The rod of a grab's hydraulic cylinder joins the piston to the eye that moves the tine. Measured from the cylinder's fixed pin with the cylinder retracted, the cap's floor is at 28 mm and is the rod's stop; the eye's flat face is at 237 mm and has a 12 mm locating hole, 6 mm deep. The piston is 26 mm long with a 22 mm bore, and is held by an M20 x 1.5 nut 18 mm high. Guide and seals are made for a 30 mm rod. It pushes with 43 kN, at up to 366 mm between pins, and pulls with 28 kN. Wet grit settles on it daily. Yearly need: 600.

Floor to eye gives the length: 237 - 28 = 209 mm. The rod is turned from C45, ground to 29.96 mm and hard-chromed by 20 µm, which makes it 30 mm, against rust and grit. Buckling is far off, at π²EI/L² = 615 kN over 366 mm.

A 28 mm threaded stud takes the nut, and its spare length reaches past the nut to meet the cap, so the rod's end makes the stop. Next comes a spigot of 21.95 mm for the piston, up to a shoulder that takes the push. The relief behind the thread is 18 mm across and lies inside the piston, so the nut can clamp fully; it carries the pull at 28,000 / 254 = 110 MPa. A 3 mm cone after the shoulder leads the rod into its seals.

The other end has a pilot 5 mm long for the eye's hole, and a 4 mm bevel round it for the weld. C45 hardens and can crack beside a weld that is made cold, so rod and eye are preheated to 200 °C and cool slowly afterwards.

The model, in CadQuery:

```python
"""Rod."""

import cadquery as cq

SHUT_LENGTH = 366
STROKE = 100
WELD_GAP = 0.2  # the pilot's diameter is half of this under that of the eye's hole
EDGE = 0.5  # lead-in of turned edges
ROD_THREAD = (20, 1.5, 18.5)
ROD_EYE_FLAT = 29
CENTRE_D = 4
CENTRE_DEPTH = 3.5
ROD_D = 30
CAP_FACE = 28
ROD_LENGTH = SHUT_LENGTH - STROKE - ROD_EYE_FLAT - CAP_FACE
ROD_STUD, ROD_SPIGOT_D, ROD_RELIEF, ROD_LEAD = 28, 22, 3, 3
ROD_PILOT_D, ROD_PILOT, ROD_PREP = 12, 5, 4
PISTON_LENGTH = 26
SLIP = 0.05


def turned(profile):
    """Half the section of a round piece, from (diameter, z) corners, ready to revolve about Z."""
    return cq.Workplane("XZ").polyline([(d / 2, z) for d, z in profile]).close()


def rod_profile():
    """z = 0 is the threaded end."""
    stud, relief, shoulder = ROD_THREAD[0], ROD_THREAD[2] - EDGE, ROD_STUD + PISTON_LENGTH
    spigot, pilot, neck_end = ROD_SPIGOT_D - SLIP, ROD_PILOT_D - WELD_GAP / 2, ROD_STUD + ROD_RELIEF
    return [(relief, 0), (stud, (stud - relief) / 2), (stud, ROD_STUD), (relief, ROD_STUD), (relief, neck_end), (spigot - 1, neck_end), (spigot, neck_end + 2),
            (spigot, shoulder), (ROD_D - 2, shoulder), (ROD_D, shoulder + ROD_LEAD), (ROD_D, ROD_LENGTH - ROD_PREP), (ROD_D - 2 * ROD_PREP, ROD_LENGTH),
            (pilot, ROD_LENGTH), (pilot, ROD_LENGTH + ROD_PILOT - EDGE), (pilot - 2 * EDGE, ROD_LENGTH + ROD_PILOT)]


rod = turned([(0, CENTRE_DEPTH), (CENTRE_D, 0), *rod_profile(), (0, ROD_LENGTH + ROD_PILOT)]).revolve(360, (0, 0), (0, 1))

result = rod
```
